The column of a powered standing platform has two upright steel side plates, 3 mm thick, with their inner faces 122 mm apart. This part ties them together at the front, so that the column doesn't rack sideways. Above it a cross bar of the same width has its underside 400 mm over the floor, and the two front faces are to be flush. Below it a battery slides in from the front with its top at 277 mm, and must pass. A sideways stop with a 100 kg rider at 0.2 g puts about 200 N of side shear through it. It works indoors behind a cover; 20 are needed a year.

The part works in shear in its own plane, so a flat plate does it: 3.04 mm S355, laser-cut and welded to both side plates and the bar. It is 122 mm wide, to fill the gap, and 120 mm high. That puts its lower edge at 280 mm, 3 mm above the battery's path.

The middle adds little, so an upright slot 56 mm wide and 86 mm high is cut out, which saves 0.1 kg. It leaves 33 mm at each side and 17 mm above and below. Each side strip takes 100 N and bends over half the slot's height: 100 × 43 / (3.04 × 33² / 6) = 8 MPa. Stress is no concern, and the slot's round ends leave no sharp corners.

CAD program (build123d, mm):

```python
"""Column web, drawn lying flat: x runs across the column from its middle, y is the height over the floor, z the thickness."""

from math import acos, asin, atan2, cos, degrees, dist, radians, sin, tan
from build123d import *

def polar(r, angle, centre=(0, 0)):
    return centre[0] + r * cos(radians(angle)), centre[1] + r * sin(radians(angle))


PLATE = 3.04
COLUMN_X = 61
WEB_Z = (280, 400)


def face_of(runs):
    """A face from runs of (start, middle, end) arcs or single corners, which straight lines join."""
    edges = []
    for run, following in zip(runs, runs[1:] + runs[:1]):
        if len(run) == 3:
            edges.append(Edge.make_three_point_arc(*run))
        if dist(run[-1], following[0]) > 1e-6:
            edges.append(Edge.make_line(run[-1], following[0]))
    face = Face(Wire(edges))
    return face if face.normal_at().Z > 0 else -face


def contour(corners):
    """An outline through corners (x, y), or (x, y, radius) where it is rounded."""
    runs = []
    for before, corner, after in zip(corners[-1:] + corners[:-1], corners, corners[1:] + corners[:1]):
        at, r = Vector(*corner[:2]), corner[2] if len(corner) > 2 else 0
        a, b = (Vector(*before[:2]) - at).normalized(), (Vector(*after[:2]) - at).normalized()
        half = acos(max(-1, min(1, a.dot(b)))) / 2
        points = [at + a * (r / tan(half)), at + (a + b).normalized() * (r / sin(half) - r), at + b * (r / tan(half))] if r else [at]
        runs.append([(p.X, p.Y) for p in points])
    return face_of(runs)


def belt(circles):
    """An outline that runs anticlockwise round circles (x, y, radius) like a belt; a negative radius is a hollow, 0 a corner."""
    ways = [degrees(atan2(b[1] - a[1], b[0] - a[0]) - asin((b[2] - a[2]) / dist(a[:2], b[:2]))) - 90 for a, b in zip(circles, circles[1:] + circles[:1])]
    runs = []
    for (x, y, r), come, go in zip(circles, ways[-1:] + ways[:-1], ways):
        sweep = (go - come) % 360 if r > 0 else -((come - go) % 360)
        runs.append([polar(r, come + k * sweep / 2, (x, y)) for k in range(3)] if r else [(x, y)])
    return face_of(runs)


def slot(a, b, width):
    return belt([(*a, width / 2), (*b, width / 2)])


def window(x0, x1, y0, y1, r=0):
    return contour([(x0, y0, r), (x1, y0, r), (x1, y1, r), (x0, y1, r)])


def holes(places, d):
    """Round holes in the sketch that is being drawn; tapped holes have their thread's diameter."""
    with Locations(*[p[:2] for p in places]):
        Circle(d / 2, mode=Mode.SUBTRACT)


def pierced(face, cuts=(), **rounds):
    """A panel less its windows, and less round holes given as name=(places, diameter)."""
    with BuildSketch() as panel:
        add(face)
        for cut in cuts:
            add(cut, mode=Mode.SUBTRACT)
        for places, d in rounds.values():
            holes(places, d)
    return panel.sketch.face()


def plate(face, t, cuts=(), **rounds):
    """A flat piece: its outline less windows and round holes, raised to the sheet's thickness."""
    with BuildPart() as piece:
        extrude(pierced(face, cuts, **rounds), t, dir=(0, 0, 1))
    return piece.part


result = plate(window(-COLUMN_X, COLUMN_X, *WEB_Z), PLATE, [slot((0, WEB_Z[0] + 45), (0, WEB_Z[0] + 75), 56)])
```
